Each tooth of a twelve-tooth servo motor carries one coil of 30 turns; 144,000 coils a year.

Requirements:
- Current: 16.4 A continuously, 42 A for 3 s; class F
- Insulated tooth: 16.5 mm wide. The room for wire runs from 55.05 to 71.75 mm from the motor's axis.
- Stack 70 mm long, with liners standing 2.5 mm out at each end. The wire may not bend before it has passed them.
- The next coil is 30° away, and a film 0.5 mm thick may lie midway between the two.
- End guides are 13 mm high. The outer one, from 72 to 73.3 mm, has a notch 2.6 mm wide, 9.2 mm beside the tooth's middle. Between the guides the wire crosses a saddle that stands 4.3 mm above the stack.
- Both ends leave at the rear and reach 26 mm beyond the stack, parallel to the axis, for crimping.
- Wound by machine, with no hand work

Thirty turns must fit a wedge that narrows toward the bore. Enamelled copper of 1.8 mm runs at 16.4 / 2.545 = 6.4 A/mm². At a pitch of 1.85 mm, nine rows fill the height. Three layers hold eight turns each, and a fourth holds six, toward the yoke, where the wedge is wide. Its tightest wire stays 0.3 mm from the midline, just outside the film's half thickness. This holds for wire of at most 1.85 mm over its enamel, and the order must say so. Ordinary grade 1 wire may measure 1.87 mm: nine rows would then need 16.8 mm of the 16.7 mm there are, and the tightest wire would come within 0.2 mm of the midline, into the film.

A CNC winder lays the wire turn by turn. It steps one row at the front end and climbs a layer at the rear. The first layer bends at 2.7 mm to the wire's middle, and each further layer 1.85 mm wider, so that the layers nest. The outermost ends 11.7 mm above the stack, below the guides' tops.

The start lies under all later layers. It therefore steps 2 mm outward into the guide's notch, and they pass it freely. The finish rises straight from the top layer.

CAD program (CadQuery, mm):

```python
"""Coil.

The motor's axis is z, which grows to the rear; z = 0 is the stack's front end. STACK_AT and TAIL_END count from the motor's mounting face, 34.5 before it.
"""

import math
import cadquery as cq

STACK_AT = 34.5
STACK_L = 70
TOOTH_W = 16
SLOT_TO = 72
LINER_T = 0.25
LINER_OVER = 2.5  # with its thickness, 2.75 of creepage from wire to core
WIRE_D = 1.8
ENAMEL = 0.02
WIRE_PITCH = 1.85
WIRE_BEND = 2.7
LAYER_ROWS = [range(0, 9), range(8, -1, -1), range(0, 9), range(6, -1, -1)]  # counted from the yoke
TAIL_JOG = 2  # takes the start outward, out of the later layers' way
TAIL_END = 130.5


def slope(length, angle):
    return length * math.tan(math.radians(angle))


def wire_place(layer, row, side):
    return side * (TOOTH_W / 2 + LINER_T + WIRE_PITCH * (layer + 0.5)), SLOT_TO - LINER_T - WIRE_PITCH * (row + 0.5)


COIL_START = (wire_place(0, 0, 1)[0], wire_place(0, 0, 1)[1] + TAIL_JOG)
COIL_FINISH = wire_place(len(LAYER_ROWS) - 1, LAYER_ROWS[-1][-1], -1)


def coil_corners():
    """The wire's way as (corner, bend radius): it steps a row at the front end, and climbs a layer at the rear."""
    turns = [(layer, a, b) for layer, rows in enumerate(LAYER_ROWS) for a, b in zip(rows, rows[1:])]
    bend = lambda layer: WIRE_BEND + WIRE_PITCH * layer
    tail, jog = TAIL_END - STACK_AT, STACK_L + LINER_OVER + slope(WIRE_BEND, 22.5)
    corners = [((*COIL_START, tail), 0), ((*COIL_START, jog + TAIL_JOG), WIRE_BEND), ((*wire_place(0, 0, 1), jog), WIRE_BEND)]
    for (layer, down, up), after in zip(turns, [*turns[1:], None]):
        front = -LINER_OVER - bend(layer)
        corners += [((*wire_place(layer, down, 1), front), bend(layer)), ((*wire_place(layer, up, -1), front), bend(layer))]
        if after:
            rear = STACK_L + LINER_OVER + bend(after[0])
            corners += [((*wire_place(layer, up, -1), rear), bend(layer)), ((*wire_place(after[0], after[1], 1), rear), bend(after[0]))]
    return [(cq.Vector(*p), radius) for p, radius in [*corners, ((*COIL_FINISH, tail), 0)]]


corners = coil_corners()
way = []
here = corners[0][0]
for (before, _), (corner, radius), (after, _) in zip(corners, corners[1:], corners[2:]):
    come, go = (corner - before).normalized(), (after - corner).normalized()
    leg = slope(radius, math.degrees(come.getAngle(go)) / 2)
    way.append(cq.Edge.makeLine(here, corner - come * leg))
    here = corner + go * leg
    way.append(cq.Edge.makeTangentArc(corner - come * leg, come, here))
way.append(cq.Edge.makeLine(here, corners[-1][0]))

coil = (
    cq.Workplane("XY", origin=(0, 0, corners[0][0].z))
    .moveTo(*COIL_START)
    .circle(WIRE_D / 2 + ENAMEL)
    .sweep(cq.Wire.assembleEdges(way), transition="transformed")
)

result = coil
```
